- Closes the battery bay in a mower's belly against hose jets (IP66); the owner opens it to change the battery.
- Datum: the belly's underside, z 0; x forward from the rear axle, y left (mm).
- Bay opening: x −98 to −27, y ±88.
- Screws: 4.2 thread-forming, from below, at (−14, 0), (−19, ±99), (−104, ±99), (−107, 0).
- Gasket: closed-cell foam, 5 wide and 3 thick, to be squeezed to 2. It runs round the opening on a line about x −100 to −25, y ±93.
- Battery: 0.7 kg, underside at z −1.5, on a closed-cell foam pad, 50 × 100 and 5 thick, that should be squeezed by about a third. A like pad lies between the pack and the bay's roof.
- The ground is 52 below; keep at least 40 clear.
- Load: the machine, 14.7 kg, may be set down on a stone here.
- Quantity: 60,000 a year.

The seal depends on an even 2 mm of foam, and an owner with a screwdriver won't judge that. Each of the six screws therefore passes through a boss that stands 2 mm above the plate and meets the belly. Tightening stops there, with the gasket squeezed by a third.

The plate is 3 mm ABS, moulded, and about 216 × 111 mm. Between screws up to 99 mm apart it must not bow away from the foam. Its middle is drawn down 3 mm into a pan with sloping sides, and eight ribs tie the pan to the plate's rear edge.

The pan's floor lies at z −5. The 5 mm battery pad on it has 3.5 mm of room and holds the pack without rattling. The pan's underside is 44 mm above the ground, and its slopes let it ride over a stone. Low collars shield the sides of the screw heads, which still stand 1 mm below them.

Closed-cell battery pads would push too hard for the seal. Closed-cell foam squeezed by 30% presses with about 0.07 N/mm², or 350 N on 50 × 100 mm. The 3 mm plate gives about 1 mm for each 100 N in its middle, so plate and pads settle with the pan some 1.5 mm down, and between the screws the gasket loses much of its 1 mm squeeze. The pads' designer is therefore asked to make both, in the same size, of soft open-cell foam that presses with about 0.005 N/mm² at this squeeze. That is 25 N, still over three times the pack's weight. With that weight, 7 N, the pan carries at most 32 N and sinks by about 0.3 mm in its middle, so the pads take at most that from the gasket's squeeze. Much softer foam would let the pack sag. The pads lie inside the gasket, where open cells stay dry, and the pan's depth suits them as it is. The model below shows only the hatch, without the pads.

The model, in CadQuery:

```python
"""Battery hatch. Here z is measured from the ground: the brief's z 0, the belly's underside, lies at 52."""

import math
import cadquery as cq

DRAFT = 0.8  # degrees, on moulded walls
WALL = 3  # tub, upper shell, hatch
LARGE = (4.2, 3.3, 4.6, 8.6)
BELLY_Z = 52
HATCH_HALF = [(-3, 0, 200), (-9, 108, 12), (-114, 108, 12)]
HATCH_SCREWS_HALF = [(-14, 0), (-19, 99), (-104, 99), (-107, 0)]
HATCH_PAN = (-99, -26, 92)
GASKET_GAP = 2


def slope(degrees=DRAFT):
    return math.tan(math.radians(degrees))


def both(half):
    """A left half, and its mirror image."""
    return list(half) + [(p[0], -p[1], *p[2:]) for p in reversed(half) if p[1]]


def pan(z, inset=0):
    """The pan's rounded oblong at z, drawn down by a wall and narrowing on the way."""
    x0, x1, half = HATCH_PAN

    def oblong(inset):
        return cq.Sketch().rect(x1 - x0 - 2 * inset, 2 * (half - inset)).vertices().fillet(8 - inset)

    low = oblong(inset + WALL * slope(30)).moved(cq.Location((0, 0, -WALL)))
    return cq.Workplane("XY", origin=((x0 + x1) / 2, 0, z)).placeSketch(oblong(inset), low).loft(ruled=True)


def rib(length, tip, root, thick=1.4):
    """A rib along x, which thickens from its tip to its root."""
    lean = (root - tip) * slope()
    return (
        cq.Workplane("XY", origin=(0, 0, tip))
        .rect(length, thick)
        .workplane(offset=root - tip)
        .rect(length + 2 * lean, thick + 2 * lean)
        .loft(ruled=True)
    )


def rim_round(tip, root, bore, thick=1.4):
    """A collar round a screw's head, which thickens from its tip to its root."""
    lean = abs(tip - root) * slope()
    return (
        cq.Workplane("XZ")
        .polyline([(bore / 2, tip), (bore / 2 + thick, tip), (bore / 2 + thick + lean, root), (bore / 2 - lean, root)])
        .close()
        .revolve(360, (0, 0, 0), (0, 1, 0))
    )


HATCH_Z = BELLY_Z - GASKET_GAP - WALL

screws = cq.Workplane("XY").pushPoints(both(HATCH_SCREWS_HALF))

plate = (
    cq.Workplane("XY", origin=(0, 0, HATCH_Z))
    .polyline([p[:2] for p in both(HATCH_HALF)])
    .close()
    .extrude(WALL)
    .edges("|Z and (>Y or <Y)")
    .fillet(HATCH_HALF[1][2])
    .edges("|Z and >X")
    .fillet(HATCH_HALF[0][2])
)

post_height = BELLY_Z - HATCH_Z - 1
post = cq.Solid.makeCone(8.6 / 2, 8.6 / 2 - post_height * slope(), post_height, cq.Vector(0, 0, HATCH_Z + 1))
posts = screws.eachpoint(lambda loc: post.moved(loc))

rib_x0, rib_x1 = HATCH_HALF[2][0] + 1, HATCH_PAN[0] + 2
one_rib = rib(rib_x1 - rib_x0, HATCH_Z - 2.4, HATCH_Z + 1, 1.8).val()
ribs = (
    cq.Workplane("XY", origin=((rib_x0 + rib_x1) / 2, 0, 0))
    .rarray(1, 24, 1, 8)
    .eachpoint(lambda loc: one_rib.moved(loc), useLocalCoordinates=True)
)

rim = rim_round(HATCH_Z - 2.5, HATCH_Z + 1, 9.6).val()
rims = screws.eachpoint(lambda loc: rim.moved(loc))

holes = (
    cq.Workplane("XY", origin=(0, 0, 40))
    .pushPoints(both(HATCH_SCREWS_HALF))
    .circle(LARGE[2] / 2)
    .extrude(20)
)

result = (
    plate.union(pan(HATCH_Z))
    .union(posts)
    .union(ribs)
    .union(rims)
    .cut(pan(HATCH_Z + WALL, 1.5))
    .cut(holes)
)
```
